On its way back under a food conveyor, the slack wire belt passes over a fixed steel rod. Six of these parts on the rod carry the belt, so that it rolls instead of scraping.

- Rod: 14 mm in diameter, does not turn. The parts are threaded on from its end.
- Each part sits between two 3 mm cross pins, whose facing sides are 17 mm apart. The pins lie level and stand 3 mm out of the rod on each side.
- The belt's wires must stay clear of the rod. Its joints and edge loops run at least 24 mm to either side of each part's middle and must not be touched.
- Load: about 8 N of belt weight over all six; belt speed up to 20 m/min.
- No lubricant, since food crumbs fall here; daily washing at up to 80 °C.
- Yearly need: 180.

The load is tiny, 8 N / 6 = 1.3 N each, so dry running and hot water decide the design. Acetal slides on a steel rod without grease. Turning it from bar suits 180 a year, with no mould to pay for.

The bore is 14.3 mm, which leaves 0.3 mm of play on the rod. The outside is 22 mm, so the wall lifts the belt 3.85 mm off the rod. It also gives the pins, which stand out 3 mm, a full face to stop against.

At 16 mm wide, the ring has 1 mm of end play between its pins. Heated by 60 °C it widens by only about 0.1 mm, so it cannot jam there. Its edges lie 8 mm from its middle, far inside the nearest edge loop at 24 mm.

Bore and rim are chamfered 0.5 mm, which lets the ring slip onto the rod and leaves no sharp rim under the wires.

The part in OpenSCAD (millimetres):

```openscad
// Return ring. Rolls on a support rod and keeps the belt's joints off it.

$fn = 96;

PLAY = 0.3;  // running play of plastic guides and bushes
EDGE = 0.5;  // chamfer of turned ends and mouths
ROD_D = 14;
RING_D = 22;
STRIP_W = 16;

outer = RING_D;
bore = ROD_D + PLAY;
length = STRIP_W;
mouth = EDGE;
edge = EDGE;

// Half section of the ring, chamfered at the ends and at the mouths of the bore.
module section() {
    polygon([
        [bore / 2 + mouth, -length / 2],
        [outer / 2 - edge, -length / 2],
        [outer / 2, -length / 2 + edge],
        [outer / 2, length / 2 - edge],
        [outer / 2 - edge, length / 2],
        [bore / 2 + mouth, length / 2],
        [bore / 2, length / 2 - mouth],
        [bore / 2, -length / 2 + mouth]
    ]);
}

rotate_extrude() section();
```
